We need the two lengthwise members that carry both axles of a small field robot. They lie side by side, 60 mm between centres, and fill the 470 mm between two cross members. Each cross member is 20 mm high, flush on top with yours, and has a hole for an M5 screw 10 mm below the top; the screw reaches 11.5 mm into your end.

From above, M5 screws hold the neighbours at these distances from the front end: front axle 30 and 80, floor 125 and 322, rocker bearing 350, buffer 415. The club will shift some of these later.

Worst load on each: 2,200 N downwards at the buffer and 600 N upwards at the rocker bearing, with the front axle and the rear cross member as supports. Wet soil, outdoors. Two a year.

Six fixings on top, some of which will move, call for a slot rather than drilled threads. A 20 x 20 slotted profile gives that, matches the height of the cross members and stands wet soil. For two pieces it only has to be sawn to 470 mm.

Between the front axle's last screw and the rear end lie 390 mm, so the rear end carries (2,200 x 335 - 600 x 270) / 390 = 1,470 N. At the buffer, 55 mm from that end, this gives 81,000 N mm. With a section modulus of about 720 mm³ that is 113 MPa, below the 170 that 6063-T6 bears without yielding.

The profile's core is 4.2 mm, the tapping size for M5, and lies 10 mm below the top, right where the end screws arrive. Both ends are tapped 18 mm deep, so an 11.5 mm screw end never bottoms. No other machining is needed, and the rail is the same from either end.

The model, in FreeCAD:

```python
"""Keel rail."""

import FreeCAD as App
import Part
from FreeCAD import Vector

TAP_DRILL = {3: 2.5, 4: 3.3, 5: 4.2, 6: 5, 8: 6.8}
Z = Vector(0, 0, 1)
RAIL = 20
SLOTS = {RAIL: dict(mouth=3.1, lip=8.2, wide=5.5, knee=6.6, floor=3.5, core=5, corner=1.5)}
CORE_THREAD = 18
FRAME_L = 510
KEEL_L = FRAME_L - 2 * RAIL


def slot(size, length):
    s = SLOTS[size]
    root = s["wide"] - s["knee"] + s["floor"]
    half = [(s["floor"], root), (s["knee"], s["wide"]), (s["lip"], s["wide"]), (s["lip"], s["mouth"]), (size / 2, s["mouth"])]
    points = [Vector(x, -y, 0) for x, y in half] + [Vector(x, y, 0) for x, y in half[::-1]]
    return Part.Face(Part.makePolygon(points + points[:1])).extrude(Z * length)


def sawn_profile(size, length, tapped):
    s = SLOTS[size]
    rail = Part.makeBox(size, size, length, Vector(-size / 2, -size / 2, 0))
    upright = [e for e in rail.Edges if abs(e.CenterOfMass.z - length / 2) < 0.01]
    rail = rail.makeFillet(s["corner"], upright)
    groove = slot(size, length)
    for turn in (0, 90, 180, 270):
        rail = rail.cut(groove.rotated(Vector(0, 0, 0), Z, turn))
    rail = rail.cut(Part.makeCylinder(TAP_DRILL[s["core"]] / 2, length))
    for end in tapped:
        rail = rail.cut(Part.makeCylinder(s["core"] / 2, CORE_THREAD, Z * (end * (length - CORE_THREAD))))
    return rail


result = sawn_profile(RAIL, KEEL_L, (0, 1))
Part.show(result)
```
